The coil spring that snaps a changeover switch needs a fixed seat for its outer end. Millimetres: x outward from the switch shaft, heights from the chassis face.

- Spring: 16 outside, 11.8 inside, lying along x. Its end must bear at x 73, height 16.5, and stay centred.
- Force: 113 N at rest, 206 N at each snap, outward. 2,000 changes.
- Chassis: 1.9 thick, with two 4.5 holes at x 58, 7 either side of the spring's line. Screws can only be driven from behind.
- A cover wall stands at x 76.8.
- A motor casing lies at height 30.
- An arm on the shaft sweeps out to x 47.3, close to the chassis.
- Indoors, 40 °C at most; 1,500 a year.

Only 3.8 mm lies between the spring's end and the cover, so the foot has to run inward beneath the spring. That gives a simple L, laser cut and folded from 3.04 mm S355 and zinc plated. It is 28 mm wide and 27.5 mm high, which leaves 2.5 mm below the motor. The foot ends at x 51.5, 4.2 mm short of the sweeping arm.

The spring tries to tip the upright outward. At the bend that gives 206 x 16.5 / 43.1 = 79 MPa, well below the steel's 355. The foot pivots on its heel at x 70, so the two screws 12 mm further in share 206 x 16.5 / 12 = 283 N.

Two 5.4 mm holes in the foot take M4 clinch nuts, since the screws come from behind. An 8.7 mm hole in the upright takes an M6 clinch nut, used only as a boss: its 11 mm flange sits inside the spring and centres it.

The model, in FreeCAD:

```python
"""Spring anchor. Heights are from the chassis face, which lies at z = 17 here."""

import FreeCAD as App
import Part
from FreeCAD import Vector

HEAVY = 6.35
CHASSIS_Z = 17
SPACER = 6
CAM_Z = CHASSIS_Z + 1
SNAP_Z = CAM_Z + HEAVY + SPACER
LEVER_Z = SNAP_Z + HEAVY / 2
ANCHOR_X, ANCHOR_GAUGE, ANCHOR_SCREWS = 73, 3.04, [(58, -7), (58, 7)]
CLINCH_HOLE = {3: 4.2, 4: 5.4, 5: 6.4, 6: 8.7}


def folded(path, gauge, radius):
    """The section of a sheet that is bent square along this centre line."""
    start, corner, end = path
    a = (corner - start).normalize()
    b = (end - corner).normalize()
    middle = (a - b).normalize()
    centre = corner + (b - a) * (radius + gauge / 2)
    outer = radius + gauge

    inner_bend = [centre - b * radius, centre + middle * radius, centre + a * radius]
    outer_bend = [centre + a * outer, centre + middle * outer, centre - b * outer]
    start_in, start_out = start + b * (gauge / 2), start - b * (gauge / 2)
    end_in, end_out = end - a * (gauge / 2), end + a * (gauge / 2)
    return Part.Face(Part.Wire([
        Part.makeLine(start_in, inner_bend[0]),
        Part.Arc(*inner_bend).toShape(),
        Part.makeLine(inner_bend[2], end_in),
        Part.makeLine(end_in, end_out),
        Part.makeLine(end_out, outer_bend[0]),
        Part.Arc(*outer_bend).toShape(),
        Part.makeLine(outer_bend[2], start_out),
        Part.makeLine(start_out, start_in),
    ]))


x, z = ANCHOR_X + ANCHOR_GAUGE / 2, CHASSIS_Z + ANCHOR_GAUGE / 2
path = [Vector(x - 23, -14, z), Vector(x, -14, z), Vector(x, -14, LEVER_Z + 11)]
anchor = folded(path, ANCHOR_GAUGE, ANCHOR_GAUGE).extrude(Vector(0, 28, 0))

holes = [Part.makeCylinder(CLINCH_HOLE[4] / 2, 4, Vector(sx, sy, z - 2)) for sx, sy in ANCHOR_SCREWS]
# a clinch nut centres the spring
holes.append(Part.makeCylinder(CLINCH_HOLE[6] / 2, 4, Vector(x - 2, 0, LEVER_Z), Vector(1, 0, 0)))

result = anchor.cut(holes)
Part.show(result)
```
